The 40 mm cross shafts of a lift run in spherical plain bearings outside the frame, and each bearing needs a housing on the frame's 8 mm side wall. With the wall's outer face as zero, the bearing's middle is 23 mm out. Its outer ring is 62 mm in diameter and 22 mm wide. The inner ring is 28 mm wide, and its end faces are about 45 mm across. A crank turns on the shaft from 39 mm out, with a 2 mm shim inside it. The wall has a 58 mm bore and four M6 threads on an 86 mm circle. Linkage rods pass about 49 mm from the shaft's axis, from 16 mm out. The bearing's radial load reaches 17 kN at the lift's peak. The housing goes on after the shaft is in place. Four per robot makes 1,200 a year.

Every surface that matters is round and shares one axis, so the housing is turned from C45 bar in two chuckings.

A spigot of 57.96 mm, 7 mm long, centres it in the wall and takes the radial load, which leaves the four screws only the tilting. A 100 x 8 mm flange carries them. The barrel is 74 mm across, well inside the passing rods, and keeps a 6 mm wall round the bearing. Where the bearing's seat begins, 17 kN x 11 mm = 187 N m gives about 9 MPa in the barrel.

The bearing presses into a 61.98 mm seat, 22 mm deep from the outer end, against a shoulder. Behind it the bore is 50 mm: smaller than the outer ring, so it holds that, and larger than the inner ring's 45 mm face, so the ring can tilt. The housing ends 34 mm out, 3 mm short of the shim.

The model, in build123d:

```python
"""Bearing housing."""

from build123d import *

LEAD_IN = 0.5
CLEARANCE = {3: 3.4, 4: 4.5, 5: 5.5, 6: 6.6, 8: 9, 10: 11}
WEB_T = 8
PIN_PLAY = 0.04
HOUSING_PILOT, HOUSING_D, HOUSING_FLANGE, HOUSING_FLANGE_T, HOUSING_PCD, HOUSING_L, HOUSING_BORE = 58, 74, 100, 8, 86, 34, 50
BEARING_D = 62
BEARING_W = 22
BEARING_SEAT = BEARING_D - 0.02  # M7
ON = (Align.CENTER, Align.CENTER, Align.MIN)
UNDER = (Align.CENTER, Align.CENTER, Align.MAX)


def mouths(part, d):
    """The round edges of that diameter, from the lowest up."""
    return part.edges().filter_by(GeomType.CIRCLE).filter_by(lambda e: abs(e.radius - d / 2) < 0.001).sort_by(Axis.Z)


with BuildPart() as housing:
    Cylinder((HOUSING_PILOT - PIN_PLAY) / 2, WEB_T - 1, align=UNDER)
    Cylinder(HOUSING_FLANGE / 2, HOUSING_FLANGE_T, align=ON)
    Cylinder(HOUSING_D / 2, HOUSING_L, align=ON)
    with Locations((0, 0, HOUSING_L)):
        CounterBoreHole(HOUSING_BORE / 2, BEARING_SEAT / 2, BEARING_W)
    chamfer([mouths(housing, BEARING_SEAT)[-1], mouths(housing, HOUSING_D)[-1], mouths(housing, HOUSING_PILOT - PIN_PLAY)[0]], LEAD_IN)
    with PolarLocations(HOUSING_PCD / 2, 4, 45):
        Hole(CLEARANCE[6] / 2)

result = housing.part
```
